Fingers and hose must stay out of the brush drive. Design the cover for it, for 200 robots a year; there is no money for a mould.

It closes against a flat plate. Put the origin at the plate's outer face, on the pulleys' centreline 147 mm behind the brush's axis, where the head hinges. One pulley sits on the brush's axis and the other 135 mm behind it, adjustable by 1.5 mm either way. Both have 42 mm flanges and reach 23.7 mm out from the plate. The belt runs between them, its teeth 16.5 mm from the centreline on each side. The plate is 10 mm thick and has two tapped M4 holes on the centreline, 30 and 105 mm behind the brush's axis. Its outline is a racetrack with 28 mm radii about the two pulleys' axes. Three M5 button heads stand 2.75 mm proud of it: one 46 mm behind the brush's axis and 10 mm above the centreline, and two 92 mm behind, 10 mm above and below. The motor's four M4 bolts, on a 40 mm circle at 45° to the centreline, have 9 mm washers, stand 3.6 mm proud and move with the motor. The head works with its brush end down, the centreline sloping 22°.

The guard is the widest point of the robot, so keep it thin, with nothing on the outside that catches. Below, stay within 30 mm of the brush's axis. It will be bumped and soaked.

For 200 a year without a mould, I hollow it from a block of 6061. That costs chips but no tooling, and the result takes bumps that would crack a thin plastic shell.

The outside is a racetrack with 28 mm end radii, 27 mm deep. Walls and face are 2 mm. Inside, that leaves at least 3.5 mm around the pulley flanges and 1.3 mm beyond their ends, so there is little width left to save. The washers of the motor's bolts come closest to the wall: 0.4 mm when the motor is slid fully back.

The screws must pass between the belt's two runs. Each goes through a 13 mm boss that stands on the plate, so tightening it doesn't dish the face. The boss clears the pulley flange by 2.5 mm, and still by 1 mm when the motor is slid fully forward. The counterbores are 10 mm deep, which sinks the M4 heads well below the surface and lets a 25 mm screw reach 8 mm into the plate. The outer edge is chamfered, then all is anodised.

Water creeps in past the bare joint, and without a drain it would stand in the guard's lower end. A 4 mm hole, too small for a finger, lets it out through the wall at the lowest point: on the brush's end radius, 22° forward of square to the centreline, 12 mm from the plate.

The model, in CadQuery:

```python
"""Belt guard. z = 0 is the plate's outer face; the brush's axis is at x = -147, and the motor's at x = -12."""

import math
import cadquery as cq

CLEAR = {3: 3.4, 4: 4.5, 5: 5.5, 6: 6.6, 10: 10.5}
LEAD_IN = 0.5
BRUSH_AT = 147
MOTOR_AT = 12
GUARD_R = 28
GUARD_H = 27
GUARD_WALL = 2
GUARD_SPAN = 75
GUARD_BOSS = 13
GUARD_SUNK = 10
HEAD_TILT = 22
DRAIN_D = 4
DRAIN_Z = 12
GUARD_AT = (BRUSH_AT + MOTOR_AT) / 2


def guard_outline(radius):
    return cq.Workplane("XY", origin=(-GUARD_AT, 0, 0)).slot2D(BRUSH_AT - MOTOR_AT + 2 * radius, 2 * radius)


tilt = math.radians(HEAD_TILT)
PLUMB = cq.Vector(math.sin(tilt), math.cos(tilt), 0)  # straight up when the head works

cavity = (
    guard_outline(GUARD_R - GUARD_WALL)
    .rarray(GUARD_SPAN, 1, 2, 1)
    .circle(GUARD_BOSS / 2)
    .extrude(GUARD_H - GUARD_WALL)
)

# at the lowest point; 1 mm deeper, as the wall is curved
drain_start = cq.Vector(-BRUSH_AT, 0, DRAIN_Z) - PLUMB * (GUARD_R + LEAD_IN)
drain = (
    cq.Workplane(cq.Plane(origin=drain_start, xDir=(0, 0, 1), normal=PLUMB))
    .circle(DRAIN_D / 2)
    .extrude(LEAD_IN + GUARD_WALL + 1)
)

result = (
    guard_outline(GUARD_R)
    .extrude(GUARD_H)
    .faces(">Z")
    .edges()
    .chamfer(LEAD_IN)
    .cut(cavity)
    .faces(">Z")
    .workplane(origin=(-GUARD_AT, 0, 0))
    .rarray(GUARD_SPAN, 1, 2, 1)
    .cboreHole(CLEAR[4], 8, GUARD_SUNK)
    .cut(drain)
)
```
